All lines of a welding robot enter at the rear of its base. This plate closes the opening there and carries the sockets. Datum: centre of the opening, seen from outside, x left, y down, in mm.
- Opening 232 × 112, flat gasket, eight M5 threads at x ±42 and ±126, y ±66. The floor is at y 89.
- Power socket at (−48, −27): window 113 × 35, four M4 on 130 × 32. Signal socket at (−70, 30): window 66 × 35, four M4 on 83 × 32.
- Inside, a circuit board on four press-in standoffs, 71 × 55 apart about (62, −20).
- M6 earth screw at (52, 40); M12 drain union at (22, 38).
- Two M24 fittings and one M12, for lines that must stay outside the base. Its side wall is at x 141, and the M24 lock nuts are 30 across flats.
- Any line may be tugged with 300 N. Splashes must stay out.
- 300 a year.

The three outside lines decide the shape. I extend the plate past the base's side wall as an ear, out to x 198, and put their holes in a column at x 172. The large lock nuts then clear the wall by about 14 mm.

The ear is 120 mm high and bends about the outer screws at x 126. A 300 N tug gives 300 × 46 = 13,800 N mm, and on 120 × 5² / 6 = 500 mm³ that is 28 MPa, low for S235. The 5 mm also gives the M4 socket screws a full diameter of thread, so no nuts are needed behind them.

The main field is 268 × 152, which leaves 18 to 20 mm of gasket round the opening and keeps the lower edge 13 mm off the floor. Windows and holes suit laser cutting. Threads and standoff holes are finished in a jig, edges are broken on the mill, and the plate is powder coated. Powder insulates and fills holes, so all threads and standoff holes are plugged for coating, and a 16 mm spot round the earth screw is masked on the inside: the earth lugs must bear on bare steel.

The part in build123d (millimetres):

```python
"""Connector plate."""

from build123d import *

CLEAR = {3: 3.4, 4: 4.5, 5: 5.5, 6: 6.6, 8: 9, 10: 11, 12: 13.5}


def spots(place, points):
    return [place * Pos(*p) for p in points]


def corners(x, y):
    return [(x, y), (-x, y), (-x, -y), (x, -y)]


def turned(profile, rounds=()):
    """A solid of revolution about z from (radius, z) corners; rounds are (corner, radius)."""
    with BuildPart() as part:
        with BuildSketch(Plane.XZ) as section:
            with BuildLine():
                Polyline(*profile, close=True)
            make_face()
            for corner, radius in rounds:
                fillet(section.vertices().sort_by_distance(profile[corner])[0], radius)
        revolve(axis=Axis.Z)
    return part.part


def cut(places, tool):
    with Locations(*places):
        add(tool, mode=Mode.SUBTRACT)


def drilled(places, d, depth):
    cut(places, turned([(0, 0), (d / 2, 0), (d / 2, -depth), (0, -depth)]))


def outline(points, radius=0):
    """A sketch through corners (x, y) or (x, y, radius)."""
    with BuildSketch() as sketch:
        with BuildLine():
            Polyline(*[p[:2] for p in points], close=True)
        make_face()
        for p in points:
            if r := p[2] if len(p) > 2 else radius:
                fillet(sketch.vertices().sort_by_distance(p[:2])[0], r)
    face = sketch.sketch.face()
    return face if face.normal_at().Z > 0 else -face


HATCH_HOLES = [(y, z) for y in (-126, -42, 42, 126) for z in (-66, 66)]
HATCH_PLATE = (268, 152)
HATCH_THICK = 5
PLUG_AT, PLUG_PITCH = [(-48, -27), (-70, 30)], (130, 83)  # power is size 24B and signal size 10B, so that they can't be swapped
PLUG_HOLES, EARTH_AT, DRAIN_AT = [corners(pitch / 2, 16) for pitch in PLUG_PITCH], (52, 40), (22, 38)
EAR_END, EAR_TOP, WELD_AT, FEED_AT, GAS_AT = 198, -44, (172, -18), (172, 22), (172, 56)  # the welding lines pass an ear beside the box, and stay outside the robot
BOARD_AT = (62, -20)
BOARD_HOLES = corners(35.5, 27.5)
STANDOFFS = [(BOARD_AT[0] + x, BOARD_AT[1] + y) for x, y in BOARD_HOLES]


def plug_screws(face):
    return [p for at, holes in zip(PLUG_AT, PLUG_HOLES) for p in spots(face * Pos(*at), holes)]


top = Pos(0, 0, HATCH_THICK)
with BuildPart() as part:
    with BuildSketch():
        x, y = HATCH_PLATE[0] / 2, HATCH_PLATE[1] / 2
        add(outline([(-x, -y), (x, -y), (x, EAR_TOP), (EAR_END, EAR_TOP), (EAR_END, y), (-x, y)], 8))
        for at, pitch in zip(PLUG_AT, PLUG_PITCH):
            with Locations(at):
                RectangleRounded(pitch - 17, 35, 2, mode=Mode.SUBTRACT)
    extrude(amount=HATCH_THICK)
    drilled(spots(top, HATCH_HOLES), CLEAR[5], HATCH_THICK)
    drilled(plug_screws(top), 4, HATCH_THICK)
    drilled([top * Pos(*EARTH_AT)], 6, HATCH_THICK)
    drilled(spots(top, STANDOFFS), 4.2, HATCH_THICK)
    drilled(spots(top, [WELD_AT, FEED_AT]), 24.4, HATCH_THICK)
    drilled(spots(top, [GAS_AT, DRAIN_AT]), 12.4, HATCH_THICK)

result = part.part
```
